Please design the seat that holds a removable hoop on a pool cleaner's upper tube. The datum is the tube's axis, with z = 0 at the seat's lower end, where it meets the tube's socket. The seat may be up to 45 mm long.

The tube is ASA, 36 mm outside. A second 36 mm tube runs parallel at x = −47, and can stop the seat from turning. The hoop has a U-shaped saddle that comes in along −x and fills z = 14.25 to 32.75. Its legs are 41.6 mm apart inside, with barbs that stand in to 40.1 mm and catch at x = −25. Shoulders inside the legs stop at x = 15. The outer face of its closed end is at x = 41.

A strap 17 × 4.5 mm passes along the tube and through the saddle, its middle at x = 26.5 below the saddle and 31 at the saddle's top. A snatch of 40 N in +x mustn't free the hoop, but a thumb must. It lives in chlorinated water and sun; 50,000 a year.

A load in +x can spread the saddle's legs and slip their barbs, so the barbs only locate the hoop. The hold comes from a latch behind the closed end, which doesn't move when the legs spread.

The piece is moulded in ASA and cemented to the tube. Two cores meet in the middle of the 40 mm sleeve, where the bore is tightest at 36.1 mm. Two flanges, 19 mm apart, take the saddle between them. Their edges are cut round the lower tube, which keys the sleeve against turning.

The latch is a 3 mm plate with a window for the strap, which leaves two arms 7 mm wide. Its hook overlaps the saddle by about 2 mm. Draft thins the arms to 2.7 mm on average. At 40 N they see about 9 MPa, mostly because the pull on the hook acts 3.5 mm above their middle. Pressing the hook clear bends them about 2 mm over 24 mm, a strain of 1.4 %, and takes some 22 N, which a thumb can manage and ASA can bear now and then.

Stiffness, not stress, sets the plate's thickness. The same offset pull, 140 N·mm, bends the hook down by 140 × 24² / (2 × 2200 × 23.5) = 0.8 mm, which leaves about 1 mm of overlap. A 2 mm plate misses the 40 N: its hook bends down by 120 × 24² / (2 × 2200 × 5.9) = 2.7 mm, which is more than its overlap, so only friction would keep the hoop on.

The model, in FreeCAD:

```python
"""Strap support. A sleeve on the upper tube, with the recess that the hoop's saddle snaps into."""

import math
import FreeCAD as App
import Part
from FreeCAD import Vector

WALL = 2.5
DRAFT = 1
FINE_DRAFT = 0.6
CEMENT_PLAY = 0.05
TUBE_PITCH = 47
TUBE_D = 36
SOCKET_R = 20.5
SOCKET_FLOOR_R = TUBE_D / 2 + CEMENT_PLAY
SUPPORT_LENGTH, SUPPORT_HALF, SUPPORT_X = 40, 26, (-36, 16)
RECESS_Z, RECESS_HALF, RECESS_X = (14, 33), 20.75, (-25, 15)
SADDLE_X = (-31, 38)
SADDLE_WALL = 3
LATCH_HALF, LATCH_WINDOW_HALF, LATCH_THICK, LATCH_HOOK, LATCH_NOSE = 17, 10, 3, 2.2, 6  # at 2 mm thick, a pull of 40 N would bend the hook down off the saddle
LATCH_X = SADDLE_X[1] + SADDLE_WALL + 0.1


def tan(degrees):
    return math.tan(math.radians(degrees))


def oblong(x0, x1, y0, y1):
    return [(x0, y0), (x1, y0), (x1, y1), (x0, y1)]


def inset(corners, distance):
    """Anticlockwise corners (x, y), with every side moved inwards."""
    points = [Vector(x, y, 0) for x, y in corners]
    moved = []
    for i, point in enumerate(points):
        before, after = points[i - 1], points[(i + 1) % len(points)]
        n1 = Vector(before.y - point.y, point.x - before.x, 0).normalize()
        n2 = Vector(point.y - after.y, after.x - point.x, 0).normalize()
        corner = point + (n1 + n2) * (distance / (1 + n1.dot(n2)))
        moved.append((corner.x, corner.y))
    return moved


def flat_sided(sections):
    """A solid with flat sides through sections, each a list of points."""
    faces = [Part.Face(Part.makePolygon([*s, s[0]])) for s in (sections[0], sections[-1])]
    for s, t in zip(sections, sections[1:]):
        for i in range(len(s)):
            faces.append(Part.Face(Part.makePolygon([s[i - 1], s[i], t[i], t[i - 1], s[i - 1]])))
    return Part.makeSolid(Part.makeShell(faces))


def turned(corners):
    """A solid of revolution about z from corners (r, z)."""
    points = [Vector(r, 0, z) for r, z in corners]
    return Part.Face(Part.makePolygon([*points, points[0]])).revolve(Vector(0, 0, 0), Vector(0, 0, 1), 360)


def drafted(corners, half, angle=FINE_DRAFT):
    """Corners (x, z) drawn out to both sides, narrowing away from the plane y = 0."""
    end = inset(corners, half * tan(angle))
    return flat_sided([[Vector(x, y, z) for x, z in section] for y, section in ((-half, end), (0, corners), (half, end))])


def support_bores():
    """The sleeve's bore, and the room of the lower tube, against which the flanges are keyed."""
    middle, end = SUPPORT_LENGTH / 2, SOCKET_FLOOR_R + SUPPORT_LENGTH / 2 * tan(FINE_DRAFT)
    bore = turned([(0, 0), (end + 0.6, 0), (end, 0.6), (SOCKET_FLOOR_R, middle), (end, SUPPORT_LENGTH - 0.6), (end + 0.6, SUPPORT_LENGTH), (0, SUPPORT_LENGTH)])
    tube = Part.makeCylinder(TUBE_D / 2 + 0.2, SUPPORT_LENGTH, Vector(-TUBE_PITCH, 0, 0))
    return bore.fuse(tube)


def latch_window():
    """The upper strap runs through the latch."""
    height = RECESS_Z[0] + 1
    corners = oblong(SOCKET_R + 0.5, LATCH_X - 0.3, -LATCH_WINDOW_HALF - 0.2, LATCH_WINDOW_HALF + 0.2)
    top = inset(corners, height * tan(DRAFT))
    return flat_sided([[Vector(x, y, z) for x, y in section] for z, section in ((0, corners), (height, top))])


def flange_outline():
    """The block that bounds the flanges, with rounded upright edges."""
    block = Part.makeBox(SUPPORT_X[1] - SUPPORT_X[0], 2 * SUPPORT_HALF, SUPPORT_LENGTH, Vector(SUPPORT_X[0], -SUPPORT_HALF, 0))
    for x, radius in zip(SUPPORT_X, (4, 7)):
        edges = [e for e in block.Edges
                 if abs(e.CenterOfMass.x - x) < 0.01
                 and abs(abs(e.CenterOfMass.y) - SUPPORT_HALF) < 0.01
                 and abs(e.CenterOfMass.z - SUPPORT_LENGTH / 2) < 0.01]
        block = block.makeFillet(radius, edges)
    return block


floor, tip = RECESS_Z[0], LATCH_X + LATCH_NOSE
latch = [(RECESS_X[1] - 1, floor - LATCH_THICK), (tip, floor - LATCH_THICK), (tip, floor), (LATCH_X + 1.2, floor + LATCH_HOOK), (LATCH_X, floor + LATCH_HOOK), (LATCH_X, floor), (RECESS_X[1] - 1, floor)]

lower, upper = [drafted(oblong(-50, 50, z, z + WALL), SUPPORT_HALF + 1) for z in (RECESS_Z[0] - WALL, RECESS_Z[1])]
support = lower.fuse(upper).common(flange_outline())
support = support.fuse(Part.makeCylinder(SOCKET_R, SUPPORT_LENGTH)).removeSplitter()
for x in (RECESS_X[0], RECESS_X[1] - WALL):
    support = support.fuse(drafted(oblong(x, x + WALL, RECESS_Z[0] - 1, RECESS_Z[1] + 1), RECESS_HALF)).removeSplitter()
# The latch hooks behind the saddle's closed end, which stays put when a load spreads the legs; a thumb presses it free
support = support.fuse(drafted(latch, LATCH_HALF)).removeSplitter()
for room in (latch_window(), support_bores()):
    support = support.cut(room)

result = support.removeSplitter()
Part.show(result)
```
